- Splits one air hose into five lines at the wrist of an exercise glove.
- The hose comes from the little finger's side. The thumb's line leaves at the opposite side, and four lines go forward to valves that stand about 14 mm apart.
- All lines are soft polyurethane tube, 6.5 mm outside and 4 mm bore.
- Air: +150 and −85 kPa, up to 100 cm³/s, with no more than 1 kPa lost here.
- It lies across the back of a 74 mm wide cuff and shouldn't stand out past its sides.
- The hose gets tugged in use, so no line may slip off.
- One in each set, 30,000 a year.

The directions of the lines give a comb: a straight run across the wrist with a spigot at each end and four branches pointing forward. It is 56 mm long in all, inside the cuff's 74 mm.

The branches are 11 mm apart. That leaves 4.5 mm between tubes for fingers and glue, and the soft tubes spread to the valves by themselves. PVC is chosen because the polyurethane tubes can be bonded to it, which answers the tugging.

Straight core pins form the passages. Two meet in the middle of the run, where it is 2.4 mm wide; at 100 cm³/s the air runs at 22 m/s there, a dynamic pressure of about 0.3 kPa. The pins' draft widens the run to 2.9 mm at its ends, so the end spigots are 5 mm and keep a wall of 1 mm. The branch spigots need only 4.6 mm. Each is 7 mm long.

The part in build123d (millimetres):

```python
"""Manifold. The run lies along Y, from the hose to the thumb's tube; four branches point to the fingers."""

import math
from build123d import *

TUBE_D = 6.5
SPIGOT_D, SPIGOT_L, AIR_D = 4.6, 7, 2.5
COMB_D, COMB_L, COMB_PITCH, COMB_BRANCH, COMB_END_D = 7.5, 42, 11, 7, 5
PLUG_AIR_D = 2.2
PIN_DRAFT = 0.5


def tan(angle):
    return math.tan(math.radians(angle))


def turned(profile, axis=Axis.X):
    """A body of revolution from (place along the axis, diameter) pairs."""
    with BuildPart(mode=Mode.PRIVATE) as body:
        with BuildSketch(Plane.XZ):
            points = [(profile[0][0], 0), *((at, d / 2) for at, d in profile), (profile[-1][0], 0)]
            with BuildLine():
                Polyline(*(points if axis == Axis.X else [p[::-1] for p in points]), close=True)
            make_face()
        revolve(axis=axis)
    return body.part


def comb_branches():
    return [(1.5 - k) * COMB_PITCH for k in range(4)]


def pin_hole(start, meet, end, d):
    """A passage formed by two drafted pins that meet where it is narrowest."""
    return turned([(x, d + 2 * abs(x - meet) * tan(PIN_DRAFT)) for x in (start, meet, end)])


def comb_run_air(reach=0):
    end = COMB_L / 2 + SPIGOT_L + reach
    return pin_hole(-end, 0, end, AIR_D - 0.1).rotate(Axis.Z, 90)


def comb_branch_air(reach=0):
    end = COMB_BRANCH + SPIGOT_L + reach
    with BuildPart() as air:
        with Locations(*[(0, y) for y in comb_branches()]):
            add(turned([(-end, PLUG_AIR_D + 2 * end * tan(PIN_DRAFT)), (0, PLUG_AIR_D)]))
    return air.part


bored = True

end = [(COMB_L / 2, COMB_D), (COMB_L / 2, COMB_END_D), (COMB_L / 2 + SPIGOT_L, COMB_END_D)]
with BuildPart() as comb:
    add(turned([(-x, d) for x, d in end[::-1]] + end), rotation=(0, 0, 90))
    with Locations(*[(0, y) for y in comb_branches()]):
        add(turned([(-COMB_BRANCH - SPIGOT_L, SPIGOT_D), (-COMB_BRANCH, SPIGOT_D), (-COMB_BRANCH, TUBE_D + 0.3), (0, TUBE_D + 0.3)]))
    if bored:
        add(comb_run_air(), mode=Mode.SUBTRACT)
        add(comb_branch_air(), mode=Mode.SUBTRACT)

result = comb.part
```
